A palm-sized solar toy car needs 200,000 bodies a year, for use in sun at up to 50 °C. In mm from the midpoint between the axles (x along, y across, z up), 2 mm rods turn along y at x = ±25, z = 0, and 5 mm collars need stop faces at y = ±21; an 18.6 x 1.5 mm gear at x = -25 floats 0.4 either way about y = 0, and its 4.5 mm hub, ending at y = 4.25, must be backed against up to 30 N while the rod is pushed through toward +y. A 6 mm motor lies at x = -17.5, z = 8, from y = -3.6 to -17.9, under a 0.25 mm clamp with 2 x 4.5 mm screws at x = -22.5 and -12.5, y = -14.5, seated at z = 5, where a panel's 24 x 10 mm pad at x = 5, y = 4.5 takes 50 N.

One ABS injection moulding does all of this, so nothing needs aligning later. The deck is 60 x 41 x 2 mm with its top at z = 5. A 50 N push on the panel bends it with 600 N mm, or 600 / 27.3 = 22 MPa on average across its width, and ABS yields near 40.

- **Lugs:** four, 2.5 mm thick, with 2.2 mm bores made by two side slides. They stand 0.5 mm proud of the plate, which puts their faces at y = ±21. The far pair has a funnel inside to catch the rod's tip.
- **Slot:** 2.7 mm wide, which leaves 0.2 mm beside the gear at either end of its float. It is open at the plate's end, so the gear slides in.
- **Fork:** two prongs astride the rod, 4.65 mm from the middle, catch the hub when the axle is fully over.
- **Motor seat:** low chocks centre the can, and a backstop stands behind its cap.
- **Bosses:** 2.3 mm deep, they give the screws two diameters of thread.

The mould parts at the underside, and the deck's edges, lugs and fork have 1 degree of draft.

The part in build123d (millimetres):

```python
"""Chassis plate. The underside lies on z = 0, where the mould parts: 3 above the axles, from which the brief measures z."""

from build123d import *

DRAFT = 1  # of the deck's edges, bosses, lugs and fork, degrees; bores, chocks and backstop have none
LEAD_IN = 0.3  # chamfer of the lugs' bores
WHEELBASE = 50
AXLE_X = WHEELBASE / 2
END_PLAY = 0.8  # of each axle between its collars: room for the lengths' scatter, the sun's heat and the spring-back of the gear's fork
PLATE_L = 60
PLATE_W = 41
PLATE_T = 2
PLATE_CORNER = 0.8
PLATE_EDGE = 0.2
AXLE_DROP = 3  # axle centre below the plate's underside
HOLE_D = 1.6  # pilot for a 2 mm thread-forming screw
HOLE_MOUTH = 0.15
HOLE_ROW_Y = 14.5
HOLE_XS = (-27.5, -22.5, -12.5, 0, 12.5, 22.5, 27.5)
MOTOR_X = (HOLE_XS[1] + HOLE_XS[2]) / 2  # between the two holes that take the clamp screws
EYE_HOLE_Y = 8.3  # two more holes, beside the eye of the keyhole
HOLES = [(x, side * y) for x, y in [*((x, HOLE_ROW_Y) for x in HOLE_XS), (MOTOR_X, EYE_HOLE_Y)] for side in (-1, 1)]
SLOT_W = 2.7  # keeps the gear off both walls over the axle's end play
SLOT_MOUTH = 0.4
EYE_D = 6.2
EYE_BLEND = 1.5
LUG_W = 5  # the axles run in lugs under the plate's edges
LUG_T = 2.5
LUG_H = 5
LUG_Y = 21  # outer face, proud of the plate so that the collar bears on it
LUG_CORNER = 0.4
LUG_TOE = 1.5  # radius of the lower corners
LUG_ROOT = 0.3  # a skirt blends each lug into the plate
LUG_BORE = 2.2
FUNNEL_W = 3.6  # leads the rod into the far lug from inside; open below, so that the core draws it
FUNNEL_DEPTH = 0.8
FORK_GAP = 2.5  # two prongs astride the driven rod back the gear's hub while the rod is pushed through, and so set the gear in its slot
PRONG_T = 1.2
PRONG_L = 3.5
BOSS_D = 4  # under the holes that can take the clamp screws, for two diameters of thread
BOSS_H = 2.3
BOSS_EDGE = 0.6  # keeps the boss clear of the driven axle
BOSSES = [(x, side * HOLE_ROW_Y) for x in HOLE_XS[1:3] for side in (-1, 1)]
CRADLE_X = (1, 2)  # a pair of chocks under each end of the motor's can, from its axis: they set the gears' centre distance
CRADLE_H = 0.55
CRADLE_L = 2.5
CRADLE_SETBACK = 0.6  # from the can's face
BACKSTOP_T = 1  # the motor's cap lies against it, which puts the pinion across the gear
BACKSTOP_H = 1.2
GEAR_T = 1.5
GEAR_L = 5  # over the hub
FORK_Y = GEAR_L - GEAR_T / 2 + END_PLAY / 2  # the hub meets the fork as the near collar meets its lug, with the gear 0.2 off the slot's wall
MOTOR_D = 6
MOTOR_L = 14
MOTOR_Y = -3.6
CAP_PROUD = 0.3


def downward(z):
    """A sketch plane at z from which features grow toward -z."""
    return Plane((0, 0, z), x_dir=(1, 0, 0), z_dir=(0, 0, -1))


with BuildPart() as plate:
    # Deck, with a keyhole for the gear
    with BuildSketch() as deck:
        RectangleRounded(PLATE_L, PLATE_W, PLATE_CORNER)
        with Locations((MOTOR_X, 0)):
            Circle(EYE_D / 2, mode=Mode.SUBTRACT)
            Rectangle(PLATE_L / 2, SLOT_W, align=(Align.MAX, Align.CENTER), mode=Mode.SUBTRACT)
        slot_corners = deck.vertices().filter_by_position(Axis.Y, -SLOT_W, SLOT_W).group_by(Axis.X)
        fillet(slot_corners[1], EYE_BLEND)
        fillet(deck.vertices().filter_by_position(Axis.Y, -SLOT_W, SLOT_W).group_by(Axis.X)[0], SLOT_MOUTH)
    extrude(amount=PLATE_T, taper=DRAFT)
    fillet(plate.faces().sort_by(Axis.Z)[-1].edges(), PLATE_EDGE)
    # Screw bosses and holes
    with BuildSketch(downward(0)):
        with Locations(*BOSSES):
            Circle(BOSS_D / 2)
    extrude(amount=BOSS_H - BOSS_EDGE, taper=DRAFT)
    extrude(plate.faces().group_by(Axis.Z)[0], amount=BOSS_EDGE, taper=45)
    with Locations(*[(x, y, PLATE_T) for x, y in HOLES]):
        CounterSinkHole(HOLE_D / 2, HOLE_D / 2 + HOLE_MOUTH, PLATE_T + BOSS_H, 90)
    # Cradle and backstop for the motor
    cap_y = MOTOR_Y - MOTOR_L - CAP_PROUD
    with BuildSketch(*[Plane.XZ.offset(-y) for y in (MOTOR_Y - CRADLE_SETBACK, cap_y + CRADLE_L)]):
        with Locations((MOTOR_X, PLATE_T)):
            with GridLocations(sum(CRADLE_X), 0, 2, 1):
                Rectangle(CRADLE_X[1] - CRADLE_X[0], CRADLE_H, align=(Align.CENTER, Align.MIN))
            Circle(MOTOR_D / 2, align=(Align.CENTER, Align.MIN), mode=Mode.SUBTRACT)
    extrude(amount=CRADLE_L)
    with Locations((MOTOR_X, cap_y, PLATE_T)):
        Box(2 * CRADLE_X[1], BACKSTOP_T, BACKSTOP_H, align=(Align.CENTER, Align.MAX, Align.MIN))
    # Axle lugs, bored from outside by two side cores
    with BuildSketch(downward(0)):
        with GridLocations(WHEELBASE, 2 * LUG_Y - LUG_T, 2, 2):
            RectangleRounded(LUG_W, LUG_T, LUG_CORNER)
    extrude(amount=LUG_H, taper=DRAFT)
    with BuildSketch(Plane.XZ):
        with Locations((0, -LUG_H)):
            with GridLocations(WHEELBASE, 0, 2, 1):
                Rectangle(2 * LUG_W, 2 * LUG_TOE)
                RectangleRounded(LUG_W, 2 * LUG_H, LUG_TOE, align=(Align.CENTER, Align.MIN), mode=Mode.SUBTRACT)
    extrude(amount=LUG_Y, both=True, mode=Mode.SUBTRACT)
    with BuildSketch(downward(0)):
        with GridLocations(WHEELBASE, 2 * (LUG_Y - LUG_ROOT) - LUG_T - PLATE_EDGE, 2, 2):
            RectangleRounded(LUG_W + 2 * LUG_ROOT, LUG_T - PLATE_EDGE, LUG_CORNER + LUG_ROOT)
    extrude(amount=LUG_ROOT + PLATE_EDGE, taper=45)
    with Locations(*[Pos(end * AXLE_X, side * LUG_Y, -AXLE_DROP) * Rot(-90 * side, 0, 0) for end in (-1, 1) for side in (-1, 1)]):
        CounterSinkHole(LUG_BORE / 2, LUG_BORE / 2 + LEAD_IN, LUG_T, 90)
    with BuildSketch(Plane.XZ.offset(LUG_T - LUG_Y)):
        for x in (-AXLE_X, AXLE_X):
            SlotCenterPoint((x, -LUG_H), (x, -AXLE_DROP), FUNNEL_W)
    extrude(amount=-FUNNEL_DEPTH, taper=45, mode=Mode.SUBTRACT)
    # The gear's fork, each prong on a skirt
    for skirt, height, taper in ((0, LUG_H, DRAFT), (LUG_ROOT, LUG_ROOT + PLATE_EDGE, 45)):
        with BuildSketch(downward(0)):
            with Locations((-AXLE_X, -FORK_Y - PRONG_L / 2)):
                with GridLocations(FORK_GAP + PRONG_T, 0, 2, 1):
                    RectangleRounded(PRONG_T + 2 * skirt, PRONG_L + 2 * skirt, LUG_ROOT + skirt)
        extrude(amount=height, taper=taper)

result = plate.part
```
